A small underwater vehicle keeps its battery and electronics dry in a round housing closed by two plug caps. Design the tube between the caps. 1,000 a year.

- Sea water outside at 1.5 MPa, proof 1.9 MPa; air inside. It also carries heat to the water.
- Cap flanges seat on its ends, 192 mm apart.
- From each flange, the plug is 98.2 mm across for 6.7 mm, then tapers to 96.4. It ends 20 mm from the flange, where a 2.3 mm long taper brings it to 95.2.
- Each plug carries two 92 × 2 mm O-rings in grooves 93.6 mm across and 2.7 wide, starting 10 and 14.6 mm from the flange. They must pass any opening uncut.
- Each cap has three radial M3 threads, 120° apart, 5 mm from the flange. The two ends' patterns are turned 180° to each other.
- A tow load of 785 N may pull on the rear cap, outward or across, at a point 104 mm beyond the tube's end and 15 mm off its axis.
- The battery's rims inside are 94.4 mm across; foam outside leaves 102.2 mm.

Outside pressure tries to buckle the tube, so stiffness sets the wall. I turn it from standard 101.6 × 3.175 mm 6061-T6 tube and bore it through to 96.6, which leaves 2.5 mm. As an endless tube that collapses at 2E/(1−ν²) × (2.5/99.1)³ = 2.5 MPa, above proof. Hoop stress is 1.9 × 50.8/2.5 = 39 MPa.

The bore squeezes the 2 mm cords into 1.5 mm, or 25%. Each mouth opens to 98.4 mm for 7 mm. An O-ring on its plug stands 97.6 mm across, so on a centred plug it passes the screw holes 0.4 mm clear, then meets a 2.3 mm long lead-in cone. Only the outer ring is sure of that. The inner one crosses the holes before the bore has centred the plug, which can still lie 1 mm off, and then it rubs over their edges. Sharp ones could cut it, so I round the six holes' inner edges to 0.25 mm before anodising. A 0.3 mm round would run right up to the cone, 7 mm from the tube's end.

The six 3.4 mm holes lie outside the seals, so the thinner mouth has water on both sides. A tow pull across tips the cap about its rim, 100 mm from the farthest screw, and can put 785 × 104/100 = 816 N on that one. Beside the rounded edge 1.35 mm of wall bears it, at 816/(3 × 1.35) = 201 MPa; 6061-T6 yields at 240. A pull straight out puts less on each screw. Hard anodising protects the seal faces from salt.

CAD program (CadQuery, mm):

```python
"""Pressure tube. Its axis is z, and z = 0 lies midway between its ends. TUBE_Y holds the ends' places in the vehicle; only their distance counts here."""

from math import cos, hypot, radians, sin
import cadquery as cq

CLEAR = {2: 2.4, 2.5: 2.9, 3: 3.4, 4: 4.5, 5: 5.5}  # clearance holes, ISO 273
CHAMFER = 0.5
TUBE_D = 101.6
TUBE_Y = (-102, 90)
SEAL_BORE = 96.6
CAP_SCREW_AT = 5
CAP_SCREW_ANGLES = (90, 210, 330)
MOUTH_BORE, MOUTH_L = 98.4, 7  # on a centred plug the O-rings pass the screw holes 0.4 clear; the inner one passes before the bore centres the plug
HOLE_ROUND = 0.25  # on the screw holes' inner edges, over which the inner O-ring can rub; it ends just short of the cone


def radial(angle, r, z):
    """A workplane whose z points away from the z axis."""
    x, y = cos(radians(angle)), sin(radians(angle))
    return cq.Workplane(cq.Plane(origin=(r * x, r * y, z), xDir=(0, 0, -1), normal=(x, y, 0)))


LEAD_IN = (0.6, 2.3)  # the second is the length of the cone for the O-rings; the first belongs to the plug's nose and is not used here
TUBE_L = TUBE_Y[1] - TUBE_Y[0]
TUBE_SCREWS = [(angle + turn, end * (TUBE_L / 2 - CAP_SCREW_AT)) for end, turn in ((1, 0), (-1, 180)) for angle in CAP_SCREW_ANGLES]

end, r, bore = TUBE_L / 2, TUBE_D / 2, SEAL_BORE / 2
inside = [(MOUTH_BORE / 2 + CHAMFER, end), (MOUTH_BORE / 2, end - CHAMFER), (MOUTH_BORE / 2, end - MOUTH_L), (bore, end - MOUTH_L - LEAD_IN[1])]
housing = (
    cq.Workplane("XZ")
    .polyline([(r, -end), (r, end), *inside, *[(x, -z) for x, z in reversed(inside)]])
    .close()
    .revolve(360, (0, 0, 0), (0, 1, 0))
)
for angle, z in TUBE_SCREWS:
    housing = housing.cut(radial(angle, r, z).workplane(offset=-6).circle(CLEAR[3] / 2).extrude(7))

result = (
    housing.edges()
    .filter(lambda e: e.geomType() not in ("LINE", "CIRCLE"))  # the holes' edges; all others are lines or circles
    .filter(lambda e: hypot(e.Center().x, e.Center().y) < r - 1)
    .fillet(HOLE_ROUND)
)
```
